This plate is the backbone of a small racing quadcopter; we need 200 a year. Datum: the middle of the four motors, x forward, y left, in mm.

From below come M3 screws that clamp the four motor arms at (22, ±12), (25, ±4.5) and (8.5, ±6), the board stack at (1.25, ±15.25) and (31.75, ±15.25), and the nose bumper at (50.5, ±5). Boards cover most of these, so no spanner reaches the top.

Standoffs of 6 mm stand at (43.4, ±12.8) and (-12.5, ±16.3), with M3 screws from below. Two 3 mm camera plates, inner faces at y = ±10.3, stand in the deck on feet at x 50.5 to 55.5 and 62 to 70.

A 2.4 by 4 mm camera post rises at (66.8, 0). An antenna lead with a 2 mm plug comes up at (44, 0). A 10 mm capacitor lies along y = 0 and is tied down at x = -12.5 with a 2.5 mm tie. Mass matters.

The deck mostly locates and clamps other pieces, so I want a light, flat sheet with accurate holes. Phenolic laminate, 2 mm thick and routed from sheet, gives that without a mould or die.

Twelve screws need threads that hold themselves, so their holes are 4.2 mm, for knurled M3 nuts pressed in from above. The lead's hole at (44, 0) has the same size, which passes its plug. The standoffs have threads of their own and get plain 3.3 mm holes.

The body is 34 mm wide. Ears widen it round the rear standoffs and beside the stack screws, whose holes would otherwise break through the edge. The camera plates' slots have 0.1 mm of play on each side. A round cutter leaves round corners, so each slot corner has a small relief and the square feet go fully home.

A 10.5 by 9 mm window passes the camera post and leaves a 2 mm strip at the nose. Two slots take the capacitor's tie. The plate has no vent, so don't count on it to cool the boards: the four arms' roots meet right beneath (16.5, 0) and would all but close a hole there. One of 8 mm would save 0.14 g, but take 8 of the body's 34 mm just where the plate ties the front arms to the rear ones.

CAD program (build123d, mm):

```python
"""Lower deck."""

import math
from build123d import *

PLATE_T = 2
M3_HOLE = 3.3
NUT_HOLE = 4.2
STACK_X, STACK_PITCH = 16.5, 30.5
STACK_HOLES = [(STACK_X + a * STACK_PITCH / 2, b * STACK_PITCH / 2) for a in (1, -1) for b in (-1, 1)]
FRONT_POST, REAR_POST = (43.4, 12.8), (-12.5, 16.3)
FRONT_ARM_SCREWS = [(22, 12), (25, 4.5)]
REAR_ARM_SCREW = (8.5, 6)
DECK_HALF = [(69, 0, 14), (73.3, 10, 0.9), (76.3, 10, 0.9), (76.3, 13.7, 0.9), (74, 13.7, 0.9), (74, 17, 1), (38, 17, 6), (32, 20.3, 4.5), (26, 17, 6),
             (7, 17, 6), (1, 20.3, 4.5), (-5.5, 17.5, 4), (-13, 22, 4), (-19, 17, 4), (-19, 8, 8), (-21, 0, 8)]
DECK_WINDOW = (63, 0, 10.5, 9)
DECK_WIRE_HOLE = (44, 0)
BUMPER_SCREW = (50.5, 5)
TIE_SLOT_L, TIE_SLOT_W = 4.6, 1.8
CAGE_Y = 10.3
CAGE_T = 3
TAB_PLAY = 0.1
SLOT_RELIEF = 0.45
FOOT_TABS = [(50.5, 55.5), (62, 70)]
CAPACITOR_D = 10
CAPACITOR_TIE_X = -12.5


def both_sides(half):
    return half + [(x, -y, r) for x, y, r in reversed(half) if y]


def pair(point):
    return [(point[0], -point[1]), point]


def outline(corners):
    """A face from corners (x, y, radius). Two radii that want more than their edge's length share it."""
    points, count = [Vector(x, y) for x, y, _ in corners], len(corners)
    ways = [((points[k - 1] - p).normalized(), (points[(k + 1) % count] - p).normalized()) for k, p in enumerate(points)]
    halves = [math.radians(a.get_angle(b)) / 2 for a, b in ways]
    wants = [c[2] / math.tan(h) for c, h in zip(corners, halves)]
    shares = [min(1, (points[k] - points[k - 1]).length / max(wants[k] + wants[k - 1], 1e-9)) for k in range(count)]
    cuts = [w * min(shares[k], shares[(k + 1) % count]) for k, w in enumerate(wants)]
    edges = []
    for k, (p, (a, b), h, cut) in enumerate(zip(points, ways, halves, cuts)):
        last = points[k - 1] + ways[k - 1][1] * cuts[k - 1]
        if (p + a * cut - last).length > 1e-6:
            edges.append(Edge.make_line(last, p + a * cut))
        if cut > 1e-6:
            edges.append(Edge.make_three_point_arc(p + a * cut, p + (a + b).normalized() * cut * (1 - math.sin(h)) / math.cos(h), p + b * cut))
    face = Face(Wire(edges))
    return face if face.normal_at().Z > 0 else -face


def tab_slot(start, end, side):
    """The slot for a camera plate's foot, with a relief in each corner."""
    length, width, inset = end - start + 2 * TAB_PLAY, CAGE_T + 2 * TAB_PLAY, 0.65 * SLOT_RELIEF
    with BuildSketch(mode=Mode.PRIVATE) as slot:
        with Locations(((start + end) / 2, side * (CAGE_Y + CAGE_T / 2))):
            Rectangle(length, width)
            with GridLocations(length - 2 * inset, width - 2 * inset, 2, 2):
                Circle(SLOT_RELIEF)
    return slot.sketch


DECK_NUTS = [p for q in (*FRONT_ARM_SCREWS, REAR_ARM_SCREW) for p in pair(q)]
POSTS = pair(FRONT_POST) + pair(REAR_POST)

with BuildPart() as part:
    with BuildSketch():
        add(outline(both_sides(DECK_HALF)))
        with Locations(DECK_WINDOW[:2]):
            RectangleRounded(*DECK_WINDOW[2:], 2.5, mode=Mode.SUBTRACT)
        for tab in FOOT_TABS:
            for side in (-1, 1):
                add(tab_slot(*tab, side), mode=Mode.SUBTRACT)
        with Locations(*pair((CAPACITOR_TIE_X, (CAPACITOR_D + TIE_SLOT_W) / 2))):
            SlotOverall(TIE_SLOT_L, TIE_SLOT_W, mode=Mode.SUBTRACT)
    extrude(amount=PLATE_T)
    with Locations(*POSTS):
        Hole(M3_HOLE / 2)
    with Locations(*DECK_NUTS, *STACK_HOLES, *pair(BUMPER_SCREW), DECK_WIRE_HOLE):
        Hole(NUT_HOLE / 2)

result = part.part
```
